We need the base of a small toy truck that pupils assemble without tools. Datum: the table under its centre, x forward, z up.

- Two 5 mm axle rods cross it at x ±50, z 25, and turn freely. Wheel faces stand at y ±41.
- A tipping body, 76 mm wide, rests on its top at z 38. The body's hinge attaches to the rear face at x −63, between z 12.5 and 25.
- A lift cylinder stands at x 25 on an 8.4 mm collar and normally presses down with 4 N. Its nozzle, 4.5 mm across, passes through the top and leans 28.4°, the cylinder tilting rearward about x 20.8, z 38.
- A 4.5 mm hose leaves through the right side at x 0, z 25.

Other holes suit 5 mm rods at 25 mm pitch. Keep 10 mm clear of the table. It must post flat within 220 × 160 mm. Quantity: 10,000 a year.

Flat posting and light loads point to 0.5 mm card, die-cut and creased in one stroke. The blank covers 5 × 7 grid squares, about 175 × 125 mm, and folds into an upturned tray of 126 × 76 × 25.5 mm. That leaves 12.5 mm under its walls.

A single card wall is a thin bearing, so the end walls carry corner tabs that turn in and glue behind the long walls. The tabs reach past the axle holes and double the card to 1 mm there. Holes of 5.4 mm let the 5 mm rods turn.

The leaning nozzle cuts the deck in an oval 4.5/cos 28.4° = 5.1 mm long, shifted about 0.6 mm forward. A round 5 mm hole would jam it. I run the hole forward into a 5 × 6 mm slot, which still leaves card under the collar all round.

The model, in CadQuery:

```python
"""Chassis. An upturned tray from one blank of 5 x 7 holes, its corner tabs glued inside the long walls; the origin is the middle of the deck's top."""

import cadquery as cq

GRID = 25
MARGIN = GRID / 2  # hole to cut edge
HOLE_D = 5.4  # runs free on the 5 mm dowel, with the die 0.2 under and the dowel 0.1 over
CARD = 0.5
FOLD_R = CARD  # inside a crease
FOLD_OUT = FOLD_R + CARD
TO_FOLD = MARGIN + CARD  # hole to the outer face beyond a crease
LEG = TO_FOLD + MARGIN
ACROSS = 3  # holes across the truck
ALONG = 5  # holes along the chassis, and along the body
AXLE_X = (ALONG - 1) * GRID / 2
HALF_L = AXLE_X + TO_FOLD
HALF_W = (ACROSS - 1) * GRID / 2 + TO_FOLD
INSIDE_Y = HALF_W - CARD
GLUE_LINE = 0.05
TAB_Y = INSIDE_Y - GLUE_LINE  # the corner tabs lie inside the long walls
TAB_DROP = 3  # deck to the top of a corner tab: the die cuts the corner slit 3 wide
NOZZLE_SLOT_W, NOZZLE_SLOT_RUN = 5, 1  # the deck's hole under the lift syringe runs forward, so that the nozzle can lean in it


def grid(count):
    return [(k - (count - 1) / 2) * GRID for k in range(count)]


LIFT_X = GRID
DECK_HOLES = [(x, y) for x in grid(ALONG) for y in grid(ACROSS) if (x, y) != (LIFT_X, 0)]


def channel_section(plane, half, depth):
    """Two creases in section: the back lies on the x axis, the legs run toward -y."""
    return (
        cq.Workplane(plane)
        .moveTo(-half, -depth)
        .lineTo(-half, -FOLD_OUT)
        .tangentArcPoint((-half + FOLD_OUT, 0), relative=False)
        .lineTo(half - FOLD_OUT, 0)
        .tangentArcPoint((half, -FOLD_OUT), relative=False)
        .lineTo(half, -depth)
        .lineTo(half - CARD, -depth)
        .lineTo(half - CARD, -FOLD_OUT)
        .tangentArcPoint((half - FOLD_OUT, -CARD), relative=False)
        .lineTo(-half + FOLD_OUT, -CARD)
        .tangentArcPoint((-half + CARD, -FOLD_OUT), relative=False)
        .lineTo(-half + CARD, -depth)
        .close()
    )


# Deck and long walls
part = channel_section("YZ", HALF_W, LEG).extrude(HALF_L - FOLD_OUT, both=True)
# End walls
part = part.union(channel_section("XZ", HALF_L, LEG).extrude(TAB_Y - FOLD_OUT, both=True))
# Corner tabs, turned in from the end walls
for way in (1, -1):
    end = cq.Plane(origin=(way * HALF_L, 0, -LEG), xDir=(0, -way, 0), normal=(0, 0, 1))
    part = part.union(channel_section(end, TAB_Y, LEG).extrude(LEG - TAB_DROP))

part = part.cut(cq.Workplane("XY").pushPoints(DECK_HOLES).circle(HOLE_D / 2).extrude(-CARD))
part = part.cut(
    cq.Workplane("XY")
    .center(LIFT_X + NOZZLE_SLOT_RUN / 2, 0)
    .slot2D(NOZZLE_SLOT_RUN + NOZZLE_SLOT_W, NOZZLE_SLOT_W)
    .extrude(-CARD)
)
for plane, count, reach in (("XZ", ALONG, HALF_W), ("YZ", ACROSS, HALF_L)):
    part = part.cut(
        cq.Workplane(plane)
        .pushPoints([(u, -TO_FOLD) for u in grid(count)])
        .circle(HOLE_D / 2)
        .extrude(reach, both=True)
    )

result = part
```
